The spray tank empties through a spout at its lowest point, and this part connects the spout to the suction hose.

Measure from the spout's end face, downward positive. The spout has an M30 × 2 outside thread over its last 12 mm and a 20 mm bore. Its flange, 36 mm across, lies at −15. A flat gasket, 30 × 20 × 2, seals on the end face. Below, a barbed hose cartridge is pushed into a 14 mm bore, 11 mm deep, pointing straight down. A 9 mm high clamp collar with a 28 mm bore must sit round the lower end and be free to turn until it is tightened.

It passes 1.7 L/min of crop chemicals at hardly any pressure, and stays on the tank for good. The run is 100 a year.

Every feature is round about one axis, so it is turned from bar. Acetal suits the thread and the cartridge's press fit.

The upper part is 36 mm across, like the flange, which leaves 3 mm outside the M30 thread. Its floor comes to rest 1.6 mm under the spout, so the 2 mm gasket is squeezed by 0.4. The rim then still stands 0.5 mm short of the flange, so tightening always acts on the gasket.

The floor is 2.4 mm thick with a 6 mm hole. At 1.7 L/min the liquid passes it at 1 m/s. Below it lies the cartridge's bore, 14 mm by 11 deep.

Outside, the lower end steps down to 28 mm over 9.5 mm of length. That seats the 9 mm collar against a shoulder, with 7 mm of wall behind it to take the pinch.

CAD program (FreeCAD, mm):

```python
"""Outlet. Screws on the tank's spout, M30 x 2, and stays there: the strainer is at the pump.
z runs upward, and the spout's end face lies at z = -233."""

import FreeCAD as App
import Part
from FreeCAD import Vector

SPOUT_D = 30
OUTLET_D, OUTLET_TOP, OUTLET_FLOOR, OUTLET_END, OUTLET_PORT = 36, -218.5, -234.6, -248, 14
COLLAR_SEAT = 28
COLLAR_H = 9
TEE_BOLT_Z = -243


def turned(corners):
    """Revolves a section of (radius, z) corners."""
    points = [Vector(r, 0, z) for r, z in corners]
    section = Part.Face(Part.makePolygon(points + points[:1]))
    return section.revolve(Vector(0, 0, 0), Vector(0, 0, 1), 360)


OUTLET_PORT_DEPTH, OUTLET_BORE, OUTLET_SHOULDER = 11, 6, TEE_BOLT_Z + COLLAR_H / 2


def outlet_section():
    r, seat = OUTLET_D / 2, COLLAR_SEAT / 2
    return [(OUTLET_PORT / 2, OUTLET_END), (seat - 0.5, OUTLET_END), (seat, OUTLET_END + 0.5), (seat, OUTLET_SHOULDER), (r, OUTLET_SHOULDER), (r, OUTLET_TOP), (SPOUT_D / 2, OUTLET_TOP),
            (SPOUT_D / 2, OUTLET_FLOOR), (OUTLET_BORE / 2, OUTLET_FLOOR), (OUTLET_BORE / 2, OUTLET_END + OUTLET_PORT_DEPTH), (OUTLET_PORT / 2, OUTLET_END + OUTLET_PORT_DEPTH)]


outlet = turned(outlet_section())

result = outlet
Part.show(result)
```
